At the end of each quadcopter arm, a motor has to be seated and its three leads, with 3.5 mm plugs, led into the arm. The arm is a 16 mm tube with a 14 mm bore; it ends 34 mm short of the rotor's axis and has an upright 3.05 mm hole 50.5 mm from that axis. Motors have four M4 screws on a 30 mm circle under 9 mm washers, or M3 from a 16 mm circle outward, with a shaft end that needs an 8 mm hole, and they want cooling air from below. Each lifts with 37 N and adds up to 1 N m of gyroscopic moment, outdoors, for 8,000 mounts a year.

A disc and a sleeve in one moulding make the joint light, and the number needed carries the tool. I use PA6-GF30, parted at the tube's axis, with a slide for the bore.

The disc is 42.5 mm across and 7 mm thick. Its 3.6 mm slots take M3 screws and end in 4.5 mm eyes for M4. They narrow downward, so the lower mouth leaves more for the washers to bear on. Four vents pass air, and pockets underneath keep the walls even.

The sleeve grips 26 mm of tube. It is slit for 21 mm, so the cross screw can close it, and the nut is pressed into a pocket below.

The leads enter through a window 8.9 mm wide behind the disc. Thrust puts the underside of this neck in tension: 37 × 33 gives 1.2 N m at the sleeve's end, plus the gyroscopic moment. A gusset about 2.6 mm thick on each side of the window carries it into the disc.

The part in CadQuery (millimetres):

```python
"""Motor mount. About the rotor's axis at the height of the tube's; the sleeve points to -x."""

import math
import cadquery as cq

LEAD_IN = 0.4
M3 = 3
NUT_AF = 5.5
NUT_POCKET_AF = NUT_AF - 0.08  # each nut is pressed in, so that it neither drops out nor turns
TUBE_D = 16  # precision tube, h9
TUBE_WALL = 1
SEAT_D = TUBE_D + 0.1  # as moulded; the cross screws take up the play
WIRE_WAY_D = TUBE_D - 2 * TUBE_WALL  # the shoulders cover the tube's cut ends
SLIT_W = 1
OVERRUN = 1  # how far a socket's steel reaches past the moulding
DRAFT, LEAST_DRAFT = 1, 0.6
CROSS_HOLE_D = M3 + 0.05  # in tube and mount: a loose joint rolls just enough to level the motor seat
END_PLAY = 0.15  # a tube is pushed home, and the screw's point draws it back by this
DISC_D, DISC_T, DISC_EDGE = 42.5, 7, 0.7
SLEEVE_D = 20
SLEEVE_MOUTH, SLEEVE_END = -60, -33
NECK_X, NECK_W = -35, 17  # where the teardrop runs into the sleeve
MOUNT_SEAT_L = 26
MOUNT_SLIT_L = 21
CROSS_X = -50.5
CROSS_BOSS_Z, CROSS_BOSS_D = 11.6, 7.8
CROSS_HEAD_Z, CROSS_DISH_D = 10.2, 5.9
CROSS_NUT_Z, CROSS_NUT_BOSS_Z, CROSS_NUT_BOSS_D = -9.7, -12, 9
BOSS_H, BOSS_TAPER, BOSS_BLEND, BOSS_EDGE = 4.3, 10, 0.7, 0.4
SHAFT_HOLE_D = 9
MOTOR_PCD, MOTOR_EYE_D = 30, 4.5  # motors 4114 to 5015: four M4 on a 30 mm circle, on ISO 7089 washers, threadlocked, at 0.5 N m
LONG_SLOT_PCD, LONG_SLOT_W = 16, 3.6  # smaller motors: M3 from a 16 mm circle outward, likewise, at 0.15 N m
VENT_SLOT = [(14.2, 2.5, 2.4), (6.6, 2.5, 1.2)]  # cooling air for the motor: (x, y, corner radius)
SLOT_EDGE = 0.3  # on top only: the slots narrow downward and end square, for the washers
RIM_HOLE_R, RIM_HOLE_D = 18.2, 2  # they run through
WINDOW_W, WINDOW_L = 8.9, 8.2
CHANNEL_X, CHANNEL_L, CHANNEL_W, CHANNEL_DEPTH, CHANNEL_CORNER = -24, 16.4, 8.4, 3, 3.4
GUSSET_SPAN, GUSSET_H, GUSSET_TOE_X = 14, 3.5, -17  # width over both, height at the sleeve's end, run-out
MOUNT_POCKET_DEPTH = 3.3
TIP_POCKET = [(19.4, 0, 10), (18.4, 6, 0.9), (11.2, 6, 0.9), (8.9, 3.8, 0.6), (15.6, 3.8, 2)]
SIDE_POCKET = [(3.7, 8.7, 0.7), (6, 11, 1), (6.8, 13.5, 3), (10.4, 16.4, 0.7), (3.7, 19.2, 0.9)]
NECK_POCKET = [(-18.1, GUSSET_SPAN / 2, 0.8), (-18.1, 11.9, 2), (-14.8, 13.2, 0.8), (-12, 16.2, 0.7), (-29.5, 9.1, 0.7), (-27.5, GUSSET_SPAN / 2, 0.9)]
NECK_CORE_AT, NECK_CORE_D = (-13.4, 5.1), 2.6
WINDOW_CORNER = 1.5


def outline(corners):
    """A wire through corners (x, y, radius), each rounded by its radius."""
    points = [cq.Vector(x, y, 0) for x, y, _ in corners]
    face = cq.Face.makeFromWires(cq.Wire.makePolygon(points, close=True))
    for point, (_, _, radius) in zip(points, corners):
        corner = min(face.Vertices(), key=lambda v: (v.Center() - point).Length)
        face = face.fillet2D(radius, [corner])
    return face.outerWire()


def above_and_below(half):
    """The corners of a half outline, and their mirror images in the x axis."""
    return [(x, -y, r) for x, y, r in reversed(half) if y] + half


def hexagon_pocket(depth):
    """The room for a nut, from its seat at z = 0 down to a lead-in at that depth."""
    straight = depth - LEAD_IN
    lead_in_af = NUT_POCKET_AF + 2 * straight * math.tan(math.radians(LEAST_DRAFT))
    mouth_af = lead_in_af + 2 * LEAD_IN * math.tan(math.radians(30))
    flats_to_corners = 1 / math.cos(math.radians(30))
    return (
        cq.Workplane("XY")
        .polygon(6, NUT_POCKET_AF * flats_to_corners)
        .workplane(offset=-straight)
        .polygon(6, lead_in_af * flats_to_corners)
        .workplane(offset=-LEAD_IN)
        .polygon(6, mouth_af * flats_to_corners)
        .loft(ruled=True)
    )


def slit(mouth, root, width):
    """The room of a slit across a seat, from its mouth to a round root."""
    way = math.copysign(1, mouth - root)
    end, centre = mouth + way * OVERRUN, root + way * SLIT_W / 2
    return (
        cq.Workplane("XZ")
        .polyline([(centre, SLIT_W / 2), (end, SLIT_W / 2), (end, -SLIT_W / 2), (centre, -SLIT_W / 2)])
        .threePointArc((root, 0), (centre, SLIT_W / 2))
        .close()
        .extrude(width / 2 + OVERRUN, both=True)
    )


def mount_socket():
    """The room in the motor mount for the tube, with its slit and the dome that leads the motor wires in."""
    end, shoulder, seat, way = SLEEVE_MOUTH - OVERRUN, SLEEVE_MOUTH + MOUNT_SEAT_L + END_PLAY, SEAT_D / 2, WIRE_WAY_D / 2
    blade = slit(SLEEVE_MOUTH, SLEEVE_MOUTH + MOUNT_SLIT_L, SLEEVE_D)
    return (
        cq.Workplane("XY")
        .polyline([(end, 0), (end, seat + OVERRUN + LEAD_IN), (SLEEVE_MOUTH + LEAD_IN, seat), (shoulder, seat), (shoulder, way)])
        .threePointArc((shoulder + way * math.sqrt(0.5), way * math.sqrt(0.5)), (shoulder + way, 0))
        .close()
        .revolve(360, (0, 0, 0), (1, 0, 0))
        .union(blade)
    )


def motor_slots(grow, depth, taper):
    """The shaft's hole, the four vents and the four slots for the motor's screws, with the slots' eyes; each larger by grow.

    They reach from the motor's seat down to that depth.
    """
    seat = cq.Workplane("XY", origin=(0, 0, DISC_T / 2))
    vent = outline(above_and_below(VENT_SLOT))
    if grow:
        vent = vent.offset2D(grow)[0]
    vent = vent.translate(cq.Vector(0, 0, DISC_T / 2))
    vents = [vent.rotate(cq.Vector(0, 0, 0), cq.Vector(0, 0, 1), angle) for angle in (0, 90, 180, 270)]
    slot_l = (MOTOR_PCD - LONG_SLOT_PCD) / 2 + LONG_SLOT_W

    shaft_hole = seat.circle(SHAFT_HOLE_D / 2 + grow).extrude(-depth, taper=taper)
    air = seat.newObject(vents).toPending().extrude(-depth, taper=taper)
    slots = (
        seat.polarArray((MOTOR_PCD + LONG_SLOT_PCD) / 4, 45, 360, 4)
        .slot2D(slot_l + 2 * grow, LONG_SLOT_W + 2 * grow)
        .extrude(-depth, taper=taper)
    )
    eyes = seat.polarArray(MOTOR_PCD / 2, 45, 360, 4).circle(MOTOR_EYE_D / 2 + grow).extrude(-depth, taper=taper)
    return shaft_hole.union(air).union(slots).union(eyes)


def slot_cores():
    """The room of these openings, from the motor's seat right through the disc."""
    return motor_slots(0, DISC_T, DRAFT).union(motor_slots(SLOT_EDGE, 2 * SLOT_EDGE, 45))


def pocket(floor):
    """The room of a pocket in the underside, from the outline of its floor down, wider by the draft."""
    depth = SLEEVE_D / 2
    mouth = floor.offset2D(depth * math.tan(math.radians(DRAFT)), "intersection")[0]
    room = cq.Solid.makeLoft([floor, mouth.translate(cq.Vector(0, 0, -depth))])
    return cq.Workplane(obj=room).translate((0, 0, MOUNT_POCKET_DEPTH - DISC_T / 2))


radius, sleeve = DISC_D / 2, SLEEVE_D / 2
touch = math.atan2(NECK_W / 2, NECK_X) - math.acos(radius / math.hypot(NECK_X, NECK_W / 2))
flank = (radius * math.cos(touch), radius * math.sin(touch))
socket, nut_pocket, slots = mount_socket(), hexagon_pocket(CROSS_NUT_Z - CROSS_NUT_BOSS_Z), slot_cores()
side_pocket, neck_pocket = pocket(outline(SIDE_POCKET)), pocket(outline(NECK_POCKET))
neck_core = pocket(cq.Wire.makeCircle(NECK_CORE_D / 2, cq.Vector(*NECK_CORE_AT, 0), cq.Vector(0, 0, 1)))
tip_pocket = pocket(outline(above_and_below(TIP_POCKET)))

mount = (
    cq.Workplane("XY")
    .polyline([flank, (NECK_X, NECK_W / 2), (NECK_X, -NECK_W / 2), (flank[0], -flank[1])])
    .threePointArc((radius, 0), flank)
    .close()
    .extrude(DISC_T / 2, taper=DRAFT)
    .faces(">Z")
    .edges("not <X")
    .fillet(DISC_EDGE)
    .mirror("XY", union=True)
    .cut(slots)
)
rim_holes = cq.Workplane("XY").polarArray(RIM_HOLE_R, 30, 360, 6).circle(RIM_HOLE_D / 2).extrude(DISC_T, both=True)
mount = mount.cut(rim_holes)

sleeve_body = (
    cq.Workplane("XY")
    .polyline([(SLEEVE_MOUTH, 0), (SLEEVE_MOUTH, sleeve - LEAD_IN), (SLEEVE_MOUTH + LEAD_IN, sleeve), (SLEEVE_END, sleeve)])
    .threePointArc((SLEEVE_END + sleeve * math.sqrt(0.5), sleeve * math.sqrt(0.5)), (SLEEVE_END + sleeve, 0))
    .close()
    .revolve(360, (0, 0, 0), (1, 0, 0))
)
gusset = (
    cq.Workplane("XZ", origin=(0, 0, -DISC_T / 2))
    .polyline([(SLEEVE_END, 0), (SLEEVE_END, -GUSSET_H), (GUSSET_TOE_X, 0)])
    .close()
    .extrude(GUSSET_SPAN / 2, both=True)
)
mount = mount.union(sleeve_body).union(gusset)
for diameter, height, way, end in ((CROSS_BOSS_D, CROSS_BOSS_Z, 1, ">Z"), (CROSS_NUT_BOSS_D, -CROSS_NUT_BOSS_Z, -1, "<Z")):
    boss = (
        cq.Workplane(cq.Plane((CROSS_X, 0, way * (height - BOSS_H)), (1, 0, 0), (0, 0, way)))
        .circle(diameter / 2 + BOSS_H * math.tan(math.radians(BOSS_TAPER)))
        .extrude(BOSS_H, taper=BOSS_TAPER)
    )
    foot = cq.selectors.BoxSelector(
        (CROSS_X - diameter, -diameter, way * sleeve / 2),
        (CROSS_X + diameter, diameter, way * (sleeve + BOSS_EDGE)),
        boundingbox=True,
    )
    mount = mount.union(boss).edges(foot).fillet(BOSS_BLEND)
    mount = mount.faces(end).edges().fillet(BOSS_EDGE)
mount = mount.cut(socket)

window = (
    cq.Workplane("XY", origin=(SLEEVE_END + WINDOW_L / 2, 0, -sleeve - OVERRUN))
    .placeSketch(cq.Sketch().rect(WINDOW_L, WINDOW_W).vertices().fillet(WINDOW_CORNER))
    .extrude(sleeve + OVERRUN, taper=DRAFT)
)
mount = mount.cut(window).cut(window.mirror("XY"))
clearance_l = GUSSET_TOE_X - SLEEVE_END
clearance = (  # clears the underside between the gussets
    cq.Workplane("XY", origin=(SLEEVE_END + WINDOW_L / 2 + clearance_l / 2, 0, -sleeve - OVERRUN))
    .rect(clearance_l, WINDOW_W)
    .extrude(sleeve + OVERRUN - DISC_T / 2, taper=DRAFT)
)
channel = (
    cq.Workplane("XY", origin=(CHANNEL_X, 0, sleeve))
    .placeSketch(cq.Sketch().rect(CHANNEL_L, CHANNEL_W).vertices().fillet(CHANNEL_CORNER))
    .extrude(-(sleeve - DISC_T / 2 + CHANNEL_DEPTH), taper=DRAFT)
)
mount = mount.cut(clearance).cut(channel)
for room in (side_pocket, side_pocket.mirror("YZ"), neck_pocket, neck_core):
    mount = mount.cut(room).cut(room.mirror("XZ"))
mount = mount.cut(tip_pocket)
mount = (
    mount.copyWorkplane(cq.Workplane("XY", origin=(CROSS_X, 0, CROSS_BOSS_Z)))
    .pushPoints([(0, 0)])
    .cboreHole(CROSS_HOLE_D, CROSS_DISH_D, CROSS_BOSS_Z - CROSS_HEAD_Z)
    .cut(nut_pocket.translate((CROSS_X, 0, CROSS_NUT_Z)))
)

result = mount
```
